A servo's fourth wheel takes the train's torque one stage before the output and passes it to the pinion on which it is fixed.

Requirements, with heights from the lower end of its seat:

- Input from a hardened 8-tooth pinion, module 0.3, 20 degrees, shift +0.4, at 5.1 mm centres; reduction 3.25:1.
- Up to 50 N at the teeth and 0.19 N m at the seat when the output jams, in both directions. About 640 rpm at the input pinion.
- The seat is a hardened pinion end: 10 teeth, module 0.3, shift +0.4, turned down to 3.3 mm across for 2.0 mm, with a shoulder above.
- Free height from -0.2 to 2.3 mm, between other wheels. On the wheel's own axis the end of another pinion, 3.2 mm across, comes up to -0.05 mm.
- The output shaft, 2.8 mm thick, is 5.55 mm away.
- Greased. The shop can't grind bores under 3 mm or toothed holes.
- 60,000 a year.

Load decides the material. On a 2 mm face, 50 N gives 50 / (2 x 0.3 x 0.3) = about 280 MPa at the tooth root, taking a form factor of 0.3. That is near the yield of brass. The contact pressure at the pitch point is estimated at 1,750 MPa, still to be tested. So the wheel is 16MnCr5: turned, broached and hobbed soft, then case-hardened.

The 2 mm face uses the whole seat and leaves 0.2 mm to the wheel below, 0.05 mm to the pinion under its middle and 0.3 mm above. The 26 teeth are shifted by -0.4 and reach 8.1 mm across, so they clear the output shaft by 0.1 mm.

The hole follows the seat's ten teeth. It is only 0.01 mm tight, and only on the tips, because a hardened rim cracks rather than stretches. The flanks lie line to line and carry the torque, so the grip only has to keep the wheel in place. But hardening can move the hole by several microns, and it can't be ground afterwards: left to chance, some wheels would be loose and others too tight. So each hole is checked with a toothed gauge after the quench, and paired with a pinion 0.002 to 0.01 mm larger over the tips.

CAD program (build123d, mm):

```python
"""Wide wheel."""

import math
from build123d import *

MODULE = 0.3
PRESSURE, SHIFT = 20, 0.4  # pinions are shifted out and wheels in
BACKLASH = 0.008
WHEEL_BACKLASH = 0.02
PINION_Z = 8
WHEEL_Z = 26
LAST_PINION_Z = 10
WHEEL_D = 8.1
STUB_D, STUB_ROOT, LAST_STUB_D, LAST_STUB_ROOT = 2.7, 2.1, 3.3, 2.7  # shortened teeth carry the wheels
PRESS = 0.02
LIGHT_PRESS = 0.01
WHEEL_4_WIDE = 2


def polar(radius, angle):
    return radius * math.cos(angle), radius * math.sin(angle)


def gear_sketch(teeth, shift, tip_d, root_d=None, thin=BACKLASH):
    """Involute teeth, the first on +x."""
    pressure, pitch_r = math.radians(PRESSURE), MODULE * teeth / 2
    base_r, tip_r = pitch_r * math.cos(pressure), tip_d / 2
    root_r = root_d / 2 if root_d else pitch_r - MODULE * (1.25 - shift)
    start_r = max(base_r, root_r)
    thickness = MODULE * (math.pi / 2 + 2 * shift * math.tan(pressure)) - thin

    def half(radius):
        roll = math.acos(base_r / radius)
        return thickness / (2 * pitch_r) + math.tan(pressure) - pressure - math.tan(roll) + roll

    step = 2 * math.pi / teeth
    with BuildSketch(mode=Mode.PRIVATE) as sketch:
        with BuildLine(mode=Mode.PRIVATE) as tooth:
            for side in (-1, 1):
                flank = [polar(r, side * half(r)) for r in (start_r + (tip_r - start_r) * (k / 4) ** 1.5 for k in range(5))]
                ThreePointArc(*flank[:3])
                ThreePointArc(*flank[2:])
                if start_r > root_r:
                    Line(polar(root_r, side * half(start_r)), flank[0])
            ThreePointArc(*(polar(tip_r, side * half(tip_r)) for side in (-1, 0, 1)))
            ThreePointArc(*(polar(root_r, angle) for angle in (half(start_r), step / 2, step - half(start_r))))
        add(Face(Wire([edge.rotate(Axis.Z, 360 * k / teeth) for k in range(teeth) for edge in tooth.edges()])))
    return sketch.sketch


def stub_hole_sketch(last=False, tight=PRESS):
    """The hole of a wheel, tight on the tips of its pinion's shortened teeth; their flanks lie line to line and key it."""
    teeth, tip_d, root_d = (LAST_PINION_Z, LAST_STUB_D, LAST_STUB_ROOT) if last else (PINION_Z, STUB_D, STUB_ROOT)
    return gear_sketch(teeth, SHIFT, tip_d - tight, root_d)


wide = WHEEL_4_WIDE
last = True
tight = LIGHT_PRESS

with BuildPart() as part:
    extrude(gear_sketch(WHEEL_Z, -SHIFT, WHEEL_D, thin=WHEEL_BACKLASH), wide, dir=(0, 0, 1))
    extrude(stub_hole_sketch(last, tight), wide, dir=(0, 0, 1), mode=Mode.SUBTRACT)

result = part.part
```
